This part carries a servomotor on its machine and holds the front bearing. Measured from the flange face, the machine takes a 110 j6 pilot 3.5 mm high and four M8 screws on a 130 mm circle, put in from behind. A 52 x 15 mm bearing starts at 14 mm; it brings 1,120 N radially and 250 N rearward. The stator stack, a cross 125 mm over 80 mm arms, begins at 40 mm with a register 110 mm across and 2 mm deep. Four M5 screws at (±55, ±32) arrive from the rear, with tips at 7.5 mm, and pull 5.3 kN each when hot. An 8 mm spring pin at (-32, -55) stands 8 mm out of the stack and must be gripped against turning and earthed. Winding heads fill a 103 mm circle back from 27 mm, or from 33 mm inside 61 mm diameter. Splashes reach the outside; 12,000 a year.

At 12,000 a year a die-cast A380 shield pays for its die; fits, screw seats and threads are then machined. The web between the front dish and the winding room is 4 mm thick, with eight low ribs that tie it to the hub.

The bearing seats against a shoulder at 29 mm, which takes the rearward thrust. A ring groove in front retains it, and an O-ring groove in the seat stops the outer ring creeping.

Behind the flange each corner is scooped to 8.5 mm radius round the mounting screw. The 16.5 mm spot face lies at 6.5 mm, so 33.5 mm remain to the stack and an M8 x 25 goes in sideways.

The M5 threads start at 18 mm, which gives 10.5 mm of engagement, about twice the diameter. The pin's slot is 7.92 mm wide and 8.8 mm long: it pinches the flanks but leaves centring to the 109.96 mm spigot. A 5 mm blind hole also opens in the flange face.

The model, in CadQuery:

```python
"""Front shield."""

import math
import cadquery as cq

BODY = 125
LOBE = 80
EDGE_R = 4.5
FRONT_L = 40
STOCK, LEAD_IN = 0.5, 0.5
DRAFT = 0.9
SHORT_DRAFT = 1.5
SHORT_CORE_DRAFT = 3
WEB, FLOOR_R, ROOM_R, CORE_TIP_R, BOSS_D, RIB = 4, 1.2, 3, 0.8, 12, 3
ROOM = 117
STACK_REGISTER, STACK_SPIGOT_L, MOUTH_D = 110, 1.8, 104
SPIGOT_PLAY = 0.04
BOSS_FAR, BOSS_NEAR = 55, 32
TIE_AT = [(i * BOSS_FAR, j * BOSS_NEAR) for i in (1, -1) for j in (1, -1)]
DOWEL_AT = (-BOSS_NEAR, -BOSS_FAR)
DOWEL_ANGLE = math.degrees(math.atan2(DOWEL_AT[1], DOWEL_AT[0]))
DOWEL_SLOT_L = 8.8
DOWEL_SLOT_W = 7.92
DOWEL_SLOT_DEPTH = 9
TIE_M = 5
TIE_HOLE = 5.6
TIE_TAP = 12.5
TIE_WELL = 6.2
TIE_WELL_FLOOR = 18
PITCH = {2.5: 0.45, 3: 0.5, 4: 0.7, 5: 0.8, 8: 1.25}
FLANGE, FLANGE_CORNERS, FLANGE_T, FLANGE_PARTING, FLANGE_R = 126, 155, 10, 8, 2
BEAD_H, BEAD_W, BEAD_L = 0.3, 1.2, 88
BOLT_CIRCLE, BOLT_HOLE = 130, 9
BOLTS_AT = [(i * BOLT_CIRCLE / math.sqrt(8), j * BOLT_CIRCLE / math.sqrt(8)) for i in (1, -1) for j in (1, -1)]
PILOT_D, PILOT_L = 110, 3.5
DISH_D, DISH_LEDGE, DISH_FLOOR, DISH_R = 103, 3.5, 7, 2.5
HUB_D, HUB_FACE, HUB_BORE, HUB_FLOOR = 66, 2, 55, 9.5
PIN_HOLE, PIN_HOLE_R, PIN_HOLE_ANGLE, PIN_HOLE_DEPTH = 5, 59, 248, 6
SCOOP_R, SCOOP_LIP_R = 8.5, 8
FRONT_ROOM_LOBE, INNER_HUB_D, INNER_HUB_END, SHOULDER_BORE, FRONT_RIB_H = 68, 60, 31, 46, 4
BOLT_SEAT, BOLT_SPOT, SEAT_LEDGE, FLANGE_RIM = 6.5, 16.5, 0.4, 2.5  # spot faces for ISO 4762 M8 screws on ISO 7089 washers
CAST_SEAT = BOLT_SEAT + 0.3
FRONT_BEARING = (25, 52, 15, 33.6)
FRONT_BEARING_Z = 14
BORE_RING_52 = (55, 2.15, 2, 47)
BORE_SHIM = (45, 51.8, 0.3)
FRONT_BORE_RING_Z = FRONT_BEARING_Z - BORE_SHIM[2] - BORE_RING_52[2]
FRONT_CREEP_GROOVE_D = 55.2
CREEP_GROOVE_W = 2.8
FRONT_CREEP_Z = FRONT_BEARING_Z + FRONT_BEARING[2] / 2
PARTING_STEP = 0.3


def polar(r, angle):
    return r * math.cos(math.radians(angle)), r * math.sin(math.radians(angle))


def lean(length, angle):
    return length * math.tan(math.radians(angle))


def inset(outline, d, z):
    """The wire of a smooth outline of lines and arcs, drawn in by d and set at z."""
    up, edges = cq.Vector(0, 0, 1), []
    for edge in outline.outerWire().Edges():
        probe = edge.positionAt(0.5) + up.cross(edge.tangentAt(0.5)) * 0.01
        way = 1 if outline.distance(cq.Vertex.makeVertex(*probe.toTuple())) < 0.001 else -1
        a, b, c = [edge.positionAt(t) + up.cross(edge.tangentAt(t)) * (way * d) + up * z for t in (0, 0.5, 1)[::way]]
        edges.append(cq.Edge.makeLine(a, c) if edge.geomType() == "LINE" else cq.Edge.makeThreePointArc(a, b, c))
    return cq.Wire.assembleEdges(edges)


def drafted(outline, z0, z1, angle):
    """The outline at z0, narrowing toward z1."""
    ends = [inset(outline, 0, z0), inset(outline, lean(abs(z1 - z0), angle), z1)]
    return cq.Workplane(obj=cq.Solid.makeLoft(ends, True))


def half_section(points):
    """A closed outline of (radius, z) or (radius, z, corner radius)."""
    outline = cq.Sketch().polygon([p[:2] for p in [*points, points[0]]])
    for r, z, corner in (p for p in points if len(p) == 3):
        outline = outline.vertices(cq.selectors.NearestToPointSelector((r, z, 0))).fillet(corner).reset()
    return outline


def turned(points, at=((0, 0),)):
    """A half section revolved about Z, at each of the places."""
    solid = cq.Workplane("XZ").placeSketch(half_section(points)).revolve(360, (0, 0, 0), (0, 1, 0)).val()
    return cq.Workplane().pushPoints(at).eachpoint(lambda place: solid.moved(place), True)


def band(inner_d, outer_d, z0, z1):
    return [(inner_d / 2, z0), (outer_d / 2, z0), (outer_d / 2, z1), (inner_d / 2, z1)]


def drill_depth(size, tap_depth):
    return tap_depth + 3 * PITCH[size]


def tapped(size, depth, face, way, at):
    """Blind tapped holes from z = face, along Z by the sign of way."""
    core, deep = (size - PITCH[size]) / 2, drill_depth(size, depth)
    steps = [(0, 0), (size / 2 + 0.2, 0), (size / 2, 0.2), (size / 2, depth), (core, depth), (core, deep), (0, deep + lean(core, 20))]
    return turned([(r, face + way * z) for r, z in steps], at)


def dowel_slot(face, way):
    """Pinches an end of the stack's spring pin between bare flanks and leaves it free radially, so that the spigot alone centres."""
    slot = (
        cq.Workplane(origin=(0, 0, face))
        .center(*DOWEL_AT)
        .slot2D(DOWEL_SLOT_L, DOWEL_SLOT_W, DOWEL_ANGLE)
        .extrude(way * DOWEL_SLOT_DEPTH)
    )
    mouth = DOWEL_SLOT_L / 2 + 0.2
    return slot.union(turned([(0, face), (mouth, face), (0, face + way * mouth)], [DOWEL_AT]))


def cored(d, z0, z1, at, angle=SHORT_DRAFT, blind=False):
    """Cast holes that widen from d at z0 toward z1."""
    return turned([(0, z0), (d / 2, z0, CORE_TIP_R) if blind else (d / 2, z0), (d / 2 + lean(abs(z1 - z0), angle), z1), (0, z1)], at)


def corners(outline):
    """The vertices at which an outline has a kink."""
    ends = [(edge.positionAt(t), edge.tangentAt(t)) for edge in outline.Edges() for t in (0, 1)]
    kinks = []
    for v in outline.Vertices():
        a, b = [way for place, way in ends if (place - v.Center()).Length < 1e-4]
        if a.cross(b).Length > 0.02:
            kinks.append(v)
    return kinks


def rounded(outline, r):
    return outline.fillet2D(r, corners(outline))


def room_outline(round_d, bosses, lobe):
    """The inside of a casting: it follows the lobes, with bosses in their corners and an arc at each channel."""
    (outline,) = (
        cq.Sketch()
        .rect(ROOM, lobe)
        .rect(lobe, ROOM)
        .circle(round_d / 2)
        .push(bosses)
        .circle(BOSS_D / 2, mode="s")
        .reset()
        .clean()
    )
    return rounded(outline, ROOM_R)


def edges_at(part, z):
    return part.edges().filter(lambda e: all(abs(e.positionAt(t).z - z) < 0.01 for t in (0, 0.5, 1)))


def flange_outline(inset=0.0):
    (flange,) = cq.Sketch().rect(FLANGE - 2 * inset, FLANGE - 2 * inset).circle(FLANGE_CORNERS / 2 - inset, mode="i")
    return rounded(flange, FLANGE_R)


def scooped_outline(grow=0.0):
    """Behind the flange each channel is scooped out round its mounting screw."""
    (outline,) = (
        cq.Sketch()
        .rect(BODY + 2 * grow, LOBE + 2 * grow)
        .rect(LOBE + 2 * grow, BODY + 2 * grow)
        .clean()
        .vertices(">X or <X or >Y or <Y")
        .fillet(EDGE_R + grow)
        .reset()
        .push(BOLTS_AT)
        .circle(SCOOP_R - grow, mode="s")
        .reset()
        .clean()
    )
    return rounded(outline, SCOOP_LIP_R + grow)


def front_shield_room():
    floor, top = DISH_FLOOR + WEB, FRONT_L + STACK_SPIGOT_L + STOCK
    hub, dish = INNER_HUB_D / 2, DISH_D / 2 + RIB
    room = (
        drafted(room_outline(MOUTH_D + 2, [*TIE_AT, DOWEL_AT], FRONT_ROOM_LOBE), top, WEB, SHORT_DRAFT)
        .cut(turned([(0, WEB), (dish + 0.2, WEB), (dish - 1, floor, 2), (hub + lean(INNER_HUB_END - floor, 2), floor), (hub, INNER_HUB_END, 2), (0, INNER_HUB_END)]))
        .cut(turned([(0, WEB), (PIN_HOLE, WEB), (PIN_HOLE - 0.5, floor - 1.5, 1), (0, floor - 1.5)], [polar(PIN_HOLE_R, PIN_HOLE_ANGLE)]))
    )
    room = edges_at(room, WEB).fillet(0.8)
    for angle in (0, 45, 90, 135):
        rib = cq.Face.makeFromWires(cq.Workplane().slot2D(DISH_D - 10, RIB + 1, angle).val())
        room = room.cut(drafted(rib, floor, floor + FRONT_RIB_H, 7))
    return edges_at(room, floor).filter(lambda e: not e.IsClosed()).fillet(FLOOR_R)


def front_shield_casting():
    top = FRONT_L + STACK_SPIGOT_L + STOCK
    casting = (
        cq.Workplane(origin=(0, 0, FLANGE_PARTING))
        .circle(FLANGE_CORNERS)
        .extrude(FLANGE_T - FLANGE_PARTING)
        .union(drafted(scooped_outline(), FLANGE_T, FRONT_L + STOCK, DRAFT))
    )
    casting = edges_at(casting, FLANGE_T).filter(lambda e: not e.IsClosed()).fillet(FLANGE_R)
    (beads,) = cq.Sketch().rect(FLANGE + 2 * BEAD_H, BEAD_L).vertices().fillet(1)  # along the parting, on either side
    pilot, spigot, nose = PILOT_D / 2 + STOCK, STACK_REGISTER / 2 + STOCK, -PILOT_L - STOCK
    casting = (
        casting.intersect(drafted(flange_outline(PARTING_STEP), FLANGE_PARTING, top, DRAFT))
        .union(drafted(flange_outline(), FLANGE_PARTING, -STOCK, 2))
        .union(drafted(beads, FLANGE_PARTING, FLANGE_PARTING - BEAD_W, SHORT_CORE_DRAFT))
        .union(turned([(0, nose), (pilot, nose), (pilot + 0.2, -STOCK, 0.8), (pilot + 1.5, -STOCK), (pilot + 1.5, 0), (0, 0)]))
        .union(turned([(0, FRONT_L), (spigot + 0.2, FRONT_L), (spigot, top), (0, top)]))
    )
    # Dish round the hub, and the cored bore
    face, seat_end = HUB_FACE - STOCK, FRONT_BEARING_Z + FRONT_BEARING[2] - STOCK
    mouth, seat, shoulder = HUB_BORE / 2 - 0.3, FRONT_BEARING[1] / 2 - 0.25, SHOULDER_BORE / 2 - STOCK
    casting = casting.cut(turned([
        (0, nose), (DISH_D / 2, nose), (DISH_D / 2 - 0.4, DISH_LEDGE), (DISH_D / 2 - 1.6, DISH_LEDGE + 0.4),
        (DISH_D / 2 - 2, DISH_FLOOR, DISH_R), (HUB_D / 2 + 0.6, DISH_FLOOR, 1.5), (HUB_D / 2, face),
        (mouth, face), (mouth - 0.4, HUB_FLOOR - STOCK, 0.8), (seat, HUB_FLOOR - STOCK), (seat - 0.55, seat_end, 0.8),
        (shoulder, seat_end), (shoulder - 0.2, INNER_HUB_END), (0, INNER_HUB_END),
    ]))
    casting = casting.cut(front_shield_room())
    for bolt_seat in flange_outline(FLANGE_RIM).cut(scooped_outline(SEAT_LEDGE)).Faces():  # sunk in the flange's back
        pocket = drafted(rounded(bolt_seat, FLANGE_R), FLANGE_T + FLANGE_R, CAST_SEAT, SHORT_CORE_DRAFT)
        casting = casting.cut(edges_at(pocket, CAST_SEAT).fillet(0.5))
    return (
        casting.cut(cored(BOLT_HOLE - 1.5, CAST_SEAT, -STOCK, BOLTS_AT, SHORT_CORE_DRAFT))
        .cut(cored(TIE_HOLE, WEB + 1, FRONT_L + STOCK, [DOWEL_AT], blind=True))
        .cut(cored(PIN_HOLE - 1.5, PIN_HOLE_DEPTH - STOCK, -STOCK - 1, [polar(PIN_HOLE_R, PIN_HOLE_ANGLE)], SHORT_CORE_DRAFT, blind=True))
        .cut(cored(TIE_WELL, TIE_WELL_FLOOR, FRONT_L + STOCK, TIE_AT))
        .cut(cored(TIE_M - 2, TIE_WELL_FLOOR - TIE_TAP, TIE_WELL_FLOOR, TIE_AT, 2, blind=True))
    )


def front_bore():
    """The hub's mouth, then the locating bearing's seat (H6) and shoulder."""
    mouth, seat, seat_end = HUB_BORE / 2, FRONT_BEARING[1] / 2, FRONT_BEARING_Z + FRONT_BEARING[2]
    return [(mouth + LEAD_IN, HUB_FACE), (mouth, HUB_FACE + LEAD_IN), (mouth, HUB_FLOOR), (seat + LEAD_IN, HUB_FLOOR), (seat, HUB_FLOOR + LEAD_IN),
            (seat, seat_end), (SHOULDER_BORE / 2, seat_end), (SHOULDER_BORE / 2, INNER_HUB_END + 1)]


def spigot_outline(d, face, tip):
    """From the chamfered tip of a spigot to the face that it stands on."""
    return [(d / 2 - LEAD_IN, tip), (d / 2, tip + math.copysign(LEAD_IN, face - tip)), (d / 2, face)]


def spigot_turning(d, face, tip):
    beyond = tip + math.copysign(1, tip - face)
    return turned([(0, tip), *spigot_outline(d, face, tip), (BODY, face), (BODY, beyond), (0, beyond)])


bolt_r, pin_r = BOLT_HOLE / 2, PIN_HOLE / 2

shield = (
    front_shield_casting()
    .cut(spigot_turning(PILOT_D, 0, -PILOT_L))
    .cut(spigot_turning(STACK_REGISTER - SPIGOT_PLAY, FRONT_L, FRONT_L + STACK_SPIGOT_L))
    .cut(turned([(0, 0), (HUB_D / 2 + 2, 0), (HUB_D / 2 + 2, HUB_FACE), *front_bore(), (0, INNER_HUB_END + 1)]))
    .cut(turned(band(0, BORE_RING_52[0], FRONT_BORE_RING_Z, FRONT_BORE_RING_Z + BORE_RING_52[1])))
    .cut(turned(band(0, FRONT_CREEP_GROOVE_D, FRONT_CREEP_Z - CREEP_GROOVE_W / 2, FRONT_CREEP_Z + CREEP_GROOVE_W / 2)))
    .cut(turned(band(0, BOLT_SPOT, BOLT_SEAT, FRONT_L), BOLTS_AT))
    .cut(turned([(0, 0), (bolt_r + LEAD_IN, 0), (bolt_r, LEAD_IN), (bolt_r, FLANGE_T + 1), (0, FLANGE_T + 1)], BOLTS_AT))
    .cut(turned([(0, 0), (pin_r + 0.3, 0), (pin_r, 0.3), (pin_r, PIN_HOLE_DEPTH), (0, PIN_HOLE_DEPTH + lean(pin_r, 20))], [polar(PIN_HOLE_R, PIN_HOLE_ANGLE)]))
    .cut(tapped(TIE_M, TIE_TAP, TIE_WELL_FLOOR, -1, TIE_AT))
    .cut(dowel_slot(FRONT_L, -1))
)

result = shield
```
